Each leg of a small walking toy is worked by one of these. Heights are along the axis from the toy's centre plane.
- Inner support: fixed 1.0 mm pin ending at height 3.7; boss face at 1.5.
- Outer support: 5.48 mm hole in the body wall, heights 6.15 to 7.1.
- Drive: 9-tooth gear, module 0.3, 20°, its teeth shifted out by 0.3 module, centres 7.2 mm apart, teeth at heights 3.95 to 5.8; ratio 4.33 to 1.
- A wheel of 5.28 mm radius on that gear's axis fills heights 2.85 to 3.95.
- Leg: a 2.2 mm ball at height 5.6, carried round at 0.6 mm radius. It enters along the axis. Its stem, about 1.1 mm in radius, swings 11.5° each way.
- Up to 26 N across the ball, when a held leg stalls the motor; 15.5 mN m at stall; about 450 rpm; greased.
- 600,000 a year.

With 600,000 a year to make, gear, crank and both journals belong in one moulding. Nylon suits the greased bores and teeth.

The ratio gives 39 teeth, at heights 4.4 to 5.7. Below them the body shrinks to a 3.2 mm neck, since the neighbouring wheel comes within 1.92 mm of the axis. Above them a 5.4 mm hub runs in the body wall. The ball sits between the two supports and nearer the hub, so the hub takes about 19 N of the 26 N and the thin pin 7 N.

A crank throw of only 0.6 mm fits inside the hub as an off-centre cup. It is 2.28 mm across, and its mouth opens to 3.0 mm so that the stem can swing. On the hub's thin side, 0.6 mm of wall remains at the mouth. The pin's bore stops at height 3.8, 0.6 mm short of the cup's floor. The gate lies in a dimple 0.4 mm deep on the hub's end, so that its stub cannot touch the leg.

The part in CadQuery (millimetres):

```python
"""Crank gear."""

import math
import cadquery as cq

THROW, BALL_Y, BALL_D = 0.6, 5.6, 2.2
HIP_PLAY = 0.08  # across the ball; the hub has as much in the body wall
MODULE = 0.3
PRESSURE_ANGLE = 20
SHIFT = 0.3
BACKLASH = 0.06
CRANK_TEETH = 39
GEAR_BORE_D = 1.05
DIMPLE_D = 1.2
DIMPLE_DEEP = 0.4
HUB_Y, GEAR_END_Y = 1.6, 6.05
ROW_Y = (4.4, 5.7)  # teeth of the cranks
CRANK_RECESS = 4.7
RECESS_DEEP = 0.3
CRANK_NECK_D, CRANK_HUB_D, CRANK_COLLAR_D, CRANK_END_Y, CRANK_BORE_Y = 3.2, 5.4, 6.4, 7.05, 3.8
CUP_THROAT, CUP_MOUTH_D, CRANK_GATE = 0.55, 3.0, (-1.8, 0)


def pitch_r(teeth):
    return MODULE * teeth / 2


def polar(r, degrees):
    return r * math.cos(math.radians(degrees)), r * math.sin(math.radians(degrees))


def turned(*points, at=(0, 0)):
    """A round body along z, from the (radius, z) corners of its half section."""
    return cq.Workplane("XZ", origin=(*at, 0)).polyline(points).close().revolve(360, (0, 0), (0, 1))


def hole(d, z0, z1, lead=0.15):
    """A hole with a lead-in at the mouth, z0."""
    r = d / 2
    return turned((0, z0), (r + lead, z0), (r, z0 + math.copysign(lead, z1 - z0)), (r, z1), (0, z1))


def recess(d, z, deep, at=(0, 0), draft=20):
    """A round recess, d across at its mouth, z, and narrowing downward."""
    return turned((0, z), (d / 2, z), (d / 2 - deep * math.tan(math.radians(draft)), z - deep), (0, z - deep), at=at)


def involute(angle):
    return math.tan(angle) - angle


def tooth_angle(teeth, r):
    """Half the angle that a tooth fills at radius r, in radians. Pinions are shifted out; wheels are shifted in, and bear the backlash."""
    pressure = math.radians(PRESSURE_ANGLE)
    more = 2 * MODULE * SHIFT * math.tan(pressure)
    thick = MODULE * math.pi / 2 + (more if teeth < 12 else -more - BACKLASH)
    base = pitch_r(teeth) * math.cos(pressure)
    return thick / (2 * pitch_r(teeth)) + involute(pressure) - involute(math.acos(min(base / r, 1)))


def gear_outline(teeth, z):
    """Involute teeth, the first one on +x. Wheels have their tips shortened, to clear the pinions' roots."""
    shift, addendum = (SHIFT, 1) if teeth < 12 else (-SHIFT, 0.9)
    root, tip = (pitch_r(teeth) + MODULE * (shift + height) for height in (-1.25, addendum))
    start = max(root, pitch_r(teeth) * math.cos(math.radians(PRESSURE_ANGLE)))
    middle_r = (start + tip) / 2
    foot, waist, top = (math.degrees(tooth_angle(teeth, r)) for r in (start, middle_r, tip))
    step = 360 / teeth
    outline = cq.Workplane("XY", origin=(0, 0, z)).moveTo(*polar(root, -foot))
    for middle in (k * step for k in range(teeth)):
        if start > root:
            outline = outline.lineTo(*polar(start, middle - foot))
        outline = (
            outline.threePointArc(polar(middle_r, middle - waist), polar(tip, middle - top))
            .threePointArc(polar(tip, middle), polar(tip, middle + top))
            .threePointArc(polar(middle_r, middle + waist), polar(start, middle + foot))
        )
        if start > root:
            outline = outline.lineTo(*polar(root, middle + foot))
        outline = outline.threePointArc(polar(root, middle + step / 2), polar(root, middle + step - foot))
    return outline.close()


def crank_cup():
    """The leg's ball end runs in this cup, which also marks the phase."""
    r, floor = (BALL_D + HIP_PLAY) / 2, BALL_Y - HIP_PLAY / 2
    return (
        cq.Workplane("XZ", origin=(THROW, 0, 0))
        .moveTo(0, floor - r)
        .threePointArc((r * math.sqrt(0.5), floor - r * math.sqrt(0.5)), (r, floor))
        .lineTo(r, BALL_Y + CUP_THROAT)
        .lineTo(CUP_MOUTH_D / 2, CRANK_END_Y)
        .lineTo(0, CRANK_END_Y)
        .close()
        .revolve(360, (0, 0), (0, 1))
    )


hub = turned(
    (0, HUB_Y),
    (CRANK_NECK_D / 2, HUB_Y),
    (CRANK_NECK_D / 2, ROW_Y[0] - 0.3),
    (CRANK_NECK_D / 2 + 0.3, ROW_Y[0]),
    (CRANK_COLLAR_D / 2, ROW_Y[0]),
    (CRANK_COLLAR_D / 2, GEAR_END_Y),
    (CRANK_HUB_D / 2, GEAR_END_Y),
    (CRANK_HUB_D / 2, CRANK_END_Y),
    (0, CRANK_END_Y),
)

result = (
    gear_outline(CRANK_TEETH, ROW_Y[0])
    .extrude(ROW_Y[1] - ROW_Y[0])
    .cut(recess(2 * CRANK_RECESS, ROW_Y[1], RECESS_DEEP))
    .union(hub)
    .cut(hole(GEAR_BORE_D, HUB_Y, CRANK_BORE_Y))
    .cut(recess(DIMPLE_D, CRANK_END_Y, DIMPLE_DEEP, at=CRANK_GATE))
    .cut(crank_cup())
)
```
